For the left panel of a drone's sloping tail we need the skin on the inner face, the one with the servo in it.

Measure along the panel from the boom's axis and back from the leading edge. The skin covers 27 to 396 mm along. The section is symmetrical, 180 mm from front to back and 22 mm thick at 54 mm; this skin is one half and meets the outer skin along the middle. End fittings reach 12 mm under it at both ends and lie 1.15 mm below the outer surface.

The ruddervator fills 45.5 to 377.5 mm along, hinged 130 mm back. It swings 25° both ways and has a round nose of about 6.7 mm radius. A servo cover of 69.4 x 38.4 mm lies flush, centred 143 mm along and 89 mm back. Under the skin, the servo's frame reaches 2.8 mm past the cover all round. A rear spar 118.5 mm back and two ribs, 200 and 292 mm along, also carry the skin; all three are 3 mm thick and bonded to it.

Air load is about 1 kPa. Sun and rain. 100 a year.

This is a shallow, open half shell of constant section, with no undercuts, so ABS sheet can be vacuum formed over a simple tool and trimmed. Forming keeps tooling cheap at 100 a year, and paint protects the ABS from the sun.

The wall is 1 mm. That leaves 0.15 mm for adhesive over the end fittings. Over the last 3.4 mm before the trailing edge it thins to 0.5 mm, so that the two skins close to an edge of 1.2 mm; the formed sheet is sanded flat inside there before bonding.

Behind the hinge the skin is cut away for the ruddervator, with 1.5 mm of clearance at each end. The cut starts 6 mm ahead of the hinge axis, which leaves the round nose about 2 mm to the skin's edge. At both ends a strip about 17 mm wide runs on to the trailing edge and closes the section beside the moving surface.

The servo's opening is 70 x 39 mm with 4 mm corners, a gap of 0.3 mm round the cover. Between it and the ruddervator's cut 15.5 mm of skin remains, enough to bond to the structure on either side.

The model, in build123d:

```python
"""Port tail skin.
The boom's axis is at X = 0 and the panel runs from it to -X; the leading edge is at Y = 720, and the skin lies below the middle plane, Z = 0."""

import functools
import math
from build123d import *

RIM = 0.08  # each half shell stops this far from its parting
EDGE = 0.6  # half the thickness of a trailing edge
WING_WALL = 1
TAIL_NOSE, TAIL_EDGE, TAIL_SPAR_Y = 720, 900, 774
TAIL_HALF = 11
TAIL_PANEL = 396
SHOE_STUB = 27
TAIL_STUB = 17
RUDDER = (-TAIL_PANEL + TAIL_STUB + 1.5, -SHOE_STUB - TAIL_STUB - 1.5, -165, 850, 0, (-350, -228, -74))
SHROUD = 6  # the skins end this far ahead of a hinge
BAY_MID = (22, -41)
BAY = (70, 39)


def rise(share, fullness, sharp):
    """A conic from an edge (0) to its crest (1): round at sharp = 0, else it leaves a crease."""
    height = 1 - (1 - min(max(share, 0), 1)) ** fullness
    return (math.sqrt(sharp * sharp + height) - sharp) / (math.sqrt(sharp * sharp + 1) - sharp)


def profile(x, v, nose, tail, crest, start, end, sharp):
    """nose and tail are (y, z); the crest is level from start to end."""
    y = nose[0] + (tail[0] - nose[0]) * (1 - math.cos(math.pi * v)) / 2
    if y < start:
        return Vector(x, y, nose[1] + (crest - nose[1]) * rise((y - nose[0]) / (start - nose[0]), 2.1, sharp[0]))
    return Vector(x, y, tail[1] + (crest - tail[1]) * rise((tail[0] - y) / (tail[0] - end), 2 - sharp[1] / 10, sharp[1]))


TAIL_XS = [-TAIL_PANEL - 20, 0]


def tail_point(x, v, side):
    return profile(x, v, (TAIL_NOSE, 0), (TAIL_EDGE, side * EDGE), side * TAIL_HALF, TAIL_SPAR_Y, TAIL_SPAR_Y, (0, 3))


def normal(surface, x, v, side):
    across = surface(x + 0.001, v, side) - surface(x, v, side)
    along = surface(x, min(v + 0.0001, 1), side) - surface(x, max(v - 0.0001, 0), side)
    return across.normalized().cross(along.normalized()).normalized() * side


def curve(points):
    return Edge.make_spline(points, parameters=list(range(len(points))))


def hump(surface, xs, side, depth, floor):
    """All that lies between one side of a surface, taken that deep, and a level floor past its parting."""
    wires = []
    for x in xs:
        end, points = x in (xs[0], xs[-1]), []
        for v in (k / 48 for k in range(49)):
            at = x + end * depth * normal(surface, x, v, side).X  # the ends stay flat
            point = surface(at, v, side) - normal(surface, at, v, side) * depth
            points.append(Vector(x, point.Y, point.Z) if end else point)
        first, last = (Vector(p.X, p.Y + way * 0.1 * abs(floor - p.Z), floor) for p, way in ((points[0], -1), (points[-1], 1)))
        wires.append(Wire([curve(points), Edge.make_line(points[-1], last), Edge.make_line(last, first), Edge.make_line(first, points[0])]))
    return Solid.make_loft(wires, ruled=len(xs) == 2)


def window(x0, x1, y0, y1, radius=0, mode=Mode.SUBTRACT):
    """A rectangle between its sides, in the sketch being drawn."""
    with Locations(((x0 + x1) / 2, (y0 + y1) / 2)):
        if radius:
            RectangleRounded(x1 - x0, y1 - y0, radius, mode=mode)
        else:
            Rectangle(x1 - x0, y1 - y0, mode=mode)


def bay_outline(flap, grow=0):
    with BuildSketch() as outline:
        with Locations((flap[2] + BAY_MID[0], flap[3] + BAY_MID[1])):
            RectangleRounded(BAY[0] + 2 * grow, BAY[1] + 2 * grow, 4 + grow)
    return outline.sketch


def cutouts(flap, side):
    """What is routed out of a skin for a control surface and its servo."""
    with BuildSketch() as openings:
        window(flap[0] - 1.5, flap[1] + 1.5, flap[3] - SHROUD, flap[3] + 100, 1.5, Mode.ADD)
        if side < 0:
            add(bay_outline(flap))
    return openings.sketch


def skin(surface, outer_xs, inner_xs, side, start, end, openings):
    with BuildPart() as shell:
        add(hump(surface, outer_xs, side, 0, -4 * side))
        with Locations((start, 0, side * RIM)):
            Box(end - start, 2000, 50, align=(Align.MIN, Align.CENTER, Align.MIN if side > 0 else Align.MAX), mode=Mode.INTERSECT)
        add(hump(surface, inner_xs, side, WING_WALL, -4 * side), mode=Mode.SUBTRACT)
        extrude(openings, amount=50, both=True, mode=Mode.SUBTRACT)
    return shell.part


@functools.cache
def tail_skin(side):
    return skin(tail_point, TAIL_XS, TAIL_XS, side, -TAIL_PANEL + 0.15, -SHOE_STUB - 0.15, cutouts(RUDDER, side))


result = tail_skin(-1)
```
